Clinics lend out prosthetic feet and must be able to tell them apart once the cosmetic shell is off. This piece carries the maker's details and the serial number.

- It sticks to the top of the foot's main spring, a smooth epoxy face that is hollow along the foot with a radius of 435 mm.
- Space for it: 60 mm along the foot and 20 mm across; a second label lies beside it.
- The spring flexes at every step, and the label must follow without stiffening it.
- Sweat, rain and a close-fitting shell.
- White ground for black print.
- 1,500 a year.

Print needs a flat white ground that survives sweat, which rules out paper. White self-adhesive PET film does it, at 0.2 mm: thin enough to lie down on the 435 mm curve and bend with the spring.

The label is a plain rectangle, 53 mm along the foot and 15 mm across. That leaves 7 mm of the space free lengthwise and 5 mm across, so it can be placed by hand without touching its neighbour. A simple steel-rule die cuts the outline. The film is cut flat and takes its curve only when it is pressed onto the spring.

The model, in CadQuery:

```python
"""Maker label."""

import math
import cadquery as cq

KEEL_TOP = dict(y=-131, z=7.5, toe_r=250, arch_r=435)
LABEL_T = 0.2
LABEL_W = 15
MAKER_LABEL = dict(x=-9.5, y=-42.5, length=53)
length = MAKER_LABEL["length"]

r = KEEL_TOP["arch_r"]
half = length / 2 / r
sin, cos = math.sin(half), math.cos(half)
top_r = r - LABEL_T

label = (
    cq.Workplane("YZ")
    .moveTo(-r * sin, r - r * cos)
    .threePointArc((0, 0), (r * sin, r - r * cos))
    .lineTo(top_r * sin, r - top_r * cos)
    .threePointArc((0, LABEL_T), (-top_r * sin, r - top_r * cos))
    .close()
    .extrude(LABEL_W / 2, both=True)
)

result = label
```
